Each corner of our carrier's deck has a pull-out support for long loads: 400 a year. Measure x outward from the deck's middle, with the support pushed in.

It slides in a tube 52 mm square inside, whose mouth is at x 735. Another support shares that tube from the other end, up to x 0. A 60 mm square head, centred at x 770, is welded to your outer end. It pulls out 450 mm and must hold every 150. A 12 mm spring pin enters from the inboard side at x 551, and an M10 bolt reaches 8 mm in from the outboard side at x 577 to end the travel both ways. Both are at mid-height. An M8 set screw comes up through the tube's floor at x 615 and is set to 0.2 mm under your support.

On the head act 1.5 kN downward and a 6 kN lashing pull outward, 36 mm below the axis and 15 mm inboard of it. Grit and rain get in.

Fully out, the head is 485 mm beyond the tube's mouth. The weight gives 1.5 × 485 = 728 N m. The offset lashing gives 216, which I add although it bends the other way, plus 90 sideways. Square tube 50 x 5 in S355 has about 10.8 cm³, so bending and pull together make at most about 103 MPa. It leaves 1 mm all round for grit and paint, except for 0.2 mm over the set screw, which can be turned back.

It runs from x 70 to 740. Fully out, 215 mm stays in the guide.

Four 12.5 mm holes, 150 apart, take the pin. At 6 kN it presses on the 5 mm wall with 6000 / (12 × 5) = 100 MPa. The opposite wall has an 11 mm slot, 460 long, whose ends meet the bolt at both ends of travel. Holes and slot sit at mid-height, where bending is least.

The tube is sawn, the slot milled and the holes drilled.

CAD program (CadQuery, mm):

```python
"""Beam. The stop bolt runs in the slot at -y; the plunger's holes are at +y."""

import cadquery as cq

DECK_L = 1600
TUBE = 60
BEAM, BEAM_WALL, BEAM_R, BEAM_X, BEAM_STEP, BEAM_STEPS = 50, 5, 10, (70, DECK_L / 2 - TUBE), 150, 3
BEAM_STROKE = BEAM_STEP * BEAM_STEPS
BEAM_BOLT_X = 577
PLUNGER_X = 551
INDEX_HOLE = 12.5
BEAM_SLOT = 11


def square_tube(size, wall, r, start, end):
    """Along x, about its own axis."""
    plane = cq.Workplane("YZ", origin=(start, 0, 0))
    outer = plane.rect(size, size).extrude(end - start).edges("|X").fillet(r)
    inner = plane.rect(size - 2 * wall, size - 2 * wall).extrude(end - start).edges("|X").fillet(r - wall)
    return outer.cut(inner)


slot = (
    cq.Workplane("XZ", origin=(BEAM_BOLT_X - BEAM_STROKE / 2, -BEAM / 2, 0))
    .slot2D(BEAM_STROKE + 10, BEAM_SLOT)
    .extrude(-BEAM_WALL)
)
index_holes = (
    cq.Workplane("XZ", origin=(0, BEAM / 2, 0))
    .pushPoints([(PLUNGER_X - k * BEAM_STEP, 0) for k in range(BEAM_STEPS + 1)])
    .circle(INDEX_HOLE / 2)
    .extrude(6, both=True)
)

result = square_tube(BEAM, BEAM_WALL, BEAM_R, *BEAM_X).cut(slot).cut(index_holes)
```
